Treated water leaves the bottom of a softener tank through a strainer and must be led up to the valve on top. This part is that path.

Heights are from the tank's inner floor:
- The strainer is of ABS. Its socket, for 26.7 mm pipe, has its floor at 110 mm and is 20 mm deep.
- The top end belongs level with the tank's neck, at 1109 mm.
- The valve's base is lowered over the top end unseen. Its 26.5 x 3 mm O-ring sits in a 31.8 mm recess about 24 mm below the neck's face and must not be cut. Just below the ring, a funnel in the base narrows to 27.4 mm and centres the tube.
- Flow: 30 L/min of drinking water, 5 to 30 °C, with brine at times.
- Needed: 20,000 a year.

One section from end to end means extruded tube, sawn to length. PVC stands brine and can be cemented into the ABS strainer, with a cement made for both plastics. The length follows from the two ends: 1109 − 110 = 999 mm.

The outside is 26.7 mm to suit socket and O-ring. A 2 mm wall leaves a 22.7 mm bore, or 405 mm², so 30 L/min flows at 1.2 m/s.

The top needs the only extra work. In its recess the O-ring stands in to 31.8 − 2 × 3 = 25.8 mm. I chamfer the tube to 24.7 mm over its last 2.5 mm, so its edge passes inside the ring and the slope then spreads it. The edge has (25.8 − 24.7) / 2 = 0.55 mm to spare, and the funnel lets the tube stand only (27.4 − 26.7) / 2 = 0.35 mm off centre.

The model, in CadQuery:

```python
"""Riser, foot down: z = 0 is the floor of the strainer's socket, 110 mm above the tank's inner floor.

TANK_BOTTOM and NECK_TOP are heights from the ground, which is 9 mm below the tank's inner floor.
"""

import cadquery as cq

TANK_BOTTOM = 4
TANK_WALL = 5
NECK_TOP = 1118
PIPE_D = 26.7
RISER_WALL, RISER_TOP, RISER_LEAD = 2, NECK_TOP, (1, 2.5)  # level with the neck; the socket in the valve's base lets it end up to 17 mm higher or lower
BASKET_H = 130
BASKET_SOCKET = 20
TANK_FLOOR = TANK_BOTTOM + TANK_WALL

RISER_L = RISER_TOP - TANK_FLOOR - BASKET_H + BASKET_SOCKET

riser = (
    cq.Workplane("XZ")
    .polyline([
        (PIPE_D / 2 - RISER_WALL, 0),
        (PIPE_D / 2, 0),
        (PIPE_D / 2, RISER_L - RISER_LEAD[1]),
        (PIPE_D / 2 - RISER_LEAD[0], RISER_L),
        (PIPE_D / 2 - RISER_WALL, RISER_L),
    ])
    .close()
    .revolve(360, (0, 0), (0, 1))
)

result = riser
```
